One shaft passes the drive of a switch pusher from its motor gear to two racks on its slider. Measured along the axis from midway between the racks (mm), the racks lie at 2.9 to 5.9 on both sides, module 0.4, 20°, with their reference line 2.52 in front of the axis; plastic seats of 2.12 bore, split through the axis so that the shaft is laid in from the side, lie at 8.5 to 11.3 on both sides; and a 35-tooth gear, shift −0.3, meshes at 11.9 to 14.9 on one side, at 9.4 centres. A 3.6 screw boss stands 3.9 in front of the axis at 10.5 on each side. The racks need 10 N at 48 rpm and up to 20 N at stall, when the gear pushes with 29 N; greased, indoors, 100,000 a year.

At stall the journal beside the motor gear is the weak section. At 2 mm diameter it carries 29 × 2.4 = 70 N mm, or 44 MPa in torsion. The tooth force, 31 N acting up to 2.4 mm outside the seat because of the bevel, adds up to 95 MPa in bending. Moulded acetal would yield; free-cutting steel has ample reserve.

The 9.4 mm centres leave 12 teeth for the pinion. A shift of +0.3 keeps so small a gear from being undercut.

It is turned from bar and then hobbed. The 2.8 mm necks and 2 mm journals lie below the 4.04 mm root circle, so one pass of the hob cuts all three toothed lengths in line. The necks' shoulders stop 0.15 mm short of the seats and locate the shaft endways. The driven teeth start with a 0.7 mm bevel to pass the screw boss.

The part in CadQuery (millimetres):

```python
"""Pinion."""

from math import acos, cos, pi, radians, sin, tan
import cadquery as cq

MODULE = 0.4
PRESSURE_ANGLE = 20
PINION_TEETH = 12
SHIFT = 0.3
BACKLASH = 0.04
PINION_R = MODULE * PINION_TEETH / 2
PINION_TIP_R = PINION_R + (1 + SHIFT) * MODULE
SLIDER_W = 11.8
RACK_W = 3  # one rack on each side wall keeps the slider square at full stroke
RACK_Y = SLIDER_W / 2 - RACK_W
JOURNAL_D = 2
NECK_D = 2.8
PINION_CHAMFER = 0.3
TOOTH_BEVEL = 0.7  # the teeth that the motor gear drives are bevelled at their inner end, to pass the boss of the bearing's screw
BEARING_Y0 = 8.5
BEARING_Y1 = 11.3
END_PLAY = 0.15
GEAR_Y, GEAR_W = 11.9, 3
PINION_Y0, PINION_Y1 = -BEARING_Y1 - 0.2, GEAR_Y + GEAR_W + 0.2
PINION_STEPS = [
    (PINION_Y0, -BEARING_Y0 + END_PLAY, JOURNAL_D),
    (-BEARING_Y0 + END_PLAY, -SLIDER_W / 2 + 0.2, NECK_D),
    (-SLIDER_W / 2 + 0.2, -RACK_Y, 2 * PINION_TIP_R),
    (-RACK_Y, RACK_Y, NECK_D),
    (RACK_Y, SLIDER_W / 2 - 0.2, 2 * PINION_TIP_R),
    (SLIDER_W / 2 - 0.2, BEARING_Y0 - END_PLAY, NECK_D),
    (BEARING_Y0 - END_PLAY, BEARING_Y1 + 0.5, JOURNAL_D),
    (BEARING_Y1 + 0.5, PINION_Y1, 2 * PINION_TIP_R),
]


def gear_outline(teeth, shift, backlash):
    """Involute spur teeth, one of them on +x."""
    pitch_r, pressure = MODULE * teeth / 2, radians(PRESSURE_ANGLE)
    base_r, root_r, tip_r = pitch_r * cos(pressure), pitch_r + (shift - 1.25) * MODULE, pitch_r + (shift + 1) * MODULE
    thickness = MODULE * (pi / 2 + 2 * shift * tan(pressure)) - backlash
    start_r = max(base_r, root_r)
    middle_r = (2 * start_r + tip_r) / 3

    def polar(radius, angle):
        return radius * cos(angle), radius * sin(angle)

    def flank(radius, tooth, hand):
        roll = acos(min(base_r / radius, 1))
        angle = 2 * pi * tooth / teeth + hand * (thickness / (2 * pitch_r) + tan(pressure) - pressure - tan(roll) + roll)
        return polar(radius, angle)

    outline = cq.Workplane("XY").moveTo(*flank(root_r, 0, -1))
    for tooth in range(teeth):
        if root_r < start_r:
            outline = outline.lineTo(*flank(start_r, tooth, -1))
        outline = (
            outline.threePointArc(flank(middle_r, tooth, -1), flank(tip_r, tooth, -1))
            .threePointArc(polar(tip_r, 2 * pi * tooth / teeth), flank(tip_r, tooth, 1))
            .threePointArc(flank(middle_r, tooth, 1), flank(start_r, tooth, 1))
        )
        if root_r < start_r:
            outline = outline.lineTo(*flank(root_r, tooth, 1))
        outline = outline.threePointArc(polar(root_r, 2 * pi * (tooth + 0.5) / teeth), flank(root_r, tooth + 1, -1))
    return outline.close()


teeth = (
    gear_outline(PINION_TEETH, SHIFT, BACKLASH)
    .extrude(PINION_Y1 - PINION_Y0 + 2)
    .translate((0, 0, PINION_Y0 - 1))
)
contour = [(diameter / 2, z) for start, end, diameter in PINION_STEPS for z in (start, end)]
ends = [(JOURNAL_D / 2 - PINION_CHAMFER, PINION_Y0), (JOURNAL_D / 2, PINION_Y0 + PINION_CHAMFER),
        (PINION_TIP_R, PINION_Y1 - PINION_CHAMFER), (PINION_TIP_R - PINION_CHAMFER, PINION_Y1)]
bevel = [(PINION_TIP_R - TOOTH_BEVEL, PINION_STEPS[-1][0]), (PINION_TIP_R, PINION_STEPS[-1][0] + TOOTH_BEVEL)]
pinion = (
    cq.Workplane("XZ")
    .polyline([(0, PINION_Y0), *ends[:2], *contour[1:-2], *bevel, *ends[2:], (0, PINION_Y1)])
    .close()
    .revolve(360, (0, 0, 0), (0, 1, 0))
    .intersect(teeth, clean=True)
)

result = pinion
```
